Please design a support that holds a bundle of cables above an electronics deck. The deck slides into a tube, and a loose cable would be caught on the way in.

Take the deck's top as datum; it lies 49.3 mm above the tube's axis. The bundle's centre runs 63.7 mm above the deck, along its middle. It has up to eleven cables of 2 to 4 mm, in a space 28 mm wide and 16 mm high. They already have plugs on, so they can't be threaded through.

The deck is 4.76 mm aluminium with two M4 threads on the centre line, 15 mm before and behind the support's middle. Units up to 58 mm high leave a free strip 26 mm to each side of that line. Everything must stay within 140 mm of the tube's axis. The air is dry, and the only load is the cables' weight. Yearly need: 4.

Cables with plugs on have to go in from the side, so the guide is an open frame on a post. A 4 mm slit in its top lets the cables be pressed in one by one; they are then tied to the frame. The window is 34 × 22 mm, which leaves 3 mm round the bundle.

Four pieces a year pay for no tool, and sintered PA12 gives the frame, post and foot in one piece that doesn't cut insulation. The frame's walls are 4 mm and the piece is 8 mm thick along the cables.

The post is 14 mm wide and the frame 42 mm, so both stand inside the free strip with 5 mm or more to spare on each side. Its top is 128 mm above the axis, inside the 140 mm limit. The foot is 3 mm thick with two 4.5 mm holes, and 4 mm fillets join it to the post.

The model, in CadQuery:

```python
"""Loom guide. The cables are pressed in through the slit, and tied to the frame."""

import cadquery as cq

ROD = 19.05
TOP_RODS = (116, 35)
DECK_T = 4.76
DECK_Z = TOP_RODS[1] + ROD / 2
DECK_TOP = DECK_Z + DECK_T
LOOM_Z = 113
LOOM_WINDOW = (34, 22)
LOOM_WALL = 4
LOOM_T = 8
LOOM_SLIT = 4
LOOM_FOOT = (18, 14)
EAR = 12
EAR_T = 3
CLEAR = {3: 3.4, 4: 4.5, 5: 5.5, 6: 6.6, 8: 9, 10: 11}


(wide, high), rise = LOOM_WINDOW, LOOM_Z - DECK_TOP
centre = cq.Workplane("XY", origin=(0, 0, rise))

frame = centre.box(LOOM_T, wide + 2 * LOOM_WALL, high + 2 * LOOM_WALL).edges("|X").fillet(2 * LOOM_WALL)
window = centre.box(LOOM_T, wide, high).edges("|X").fillet(LOOM_WALL)
slit = centre.box(LOOM_T, LOOM_SLIT, high, centered=(True, True, False))
foot = (
    cq.Workplane("XY")
    .box(LOOM_FOOT[0] + 2 * EAR, LOOM_FOOT[1], EAR_T, centered=(True, True, False))
    .edges("|Z")
    .fillet(3)
)

guide = (
    cq.Workplane("XY")
    .box(LOOM_T, LOOM_FOOT[1], rise, centered=(True, True, False))
    .union(frame)
    .cut(window)
    .cut(slit)
    .union(foot)
)

# The two inner corners between the upright and the foot
guide = guide.edges(
    cq.selectors.BoxSelector((-LOOM_T / 2 - 1, -1, EAR_T - 1), (LOOM_T / 2 + 1, 1, EAR_T + 1))
).fillet(LOOM_WALL)

ear_holes = (
    cq.Workplane("XY", origin=(0, 0, -1))
    .rarray(LOOM_FOOT[0] + EAR, 1, 2, 1)
    .circle(CLEAR[4] / 2)
    .extrude(EAR_T + 2)
)

result = guide.cut(ear_holes)
```
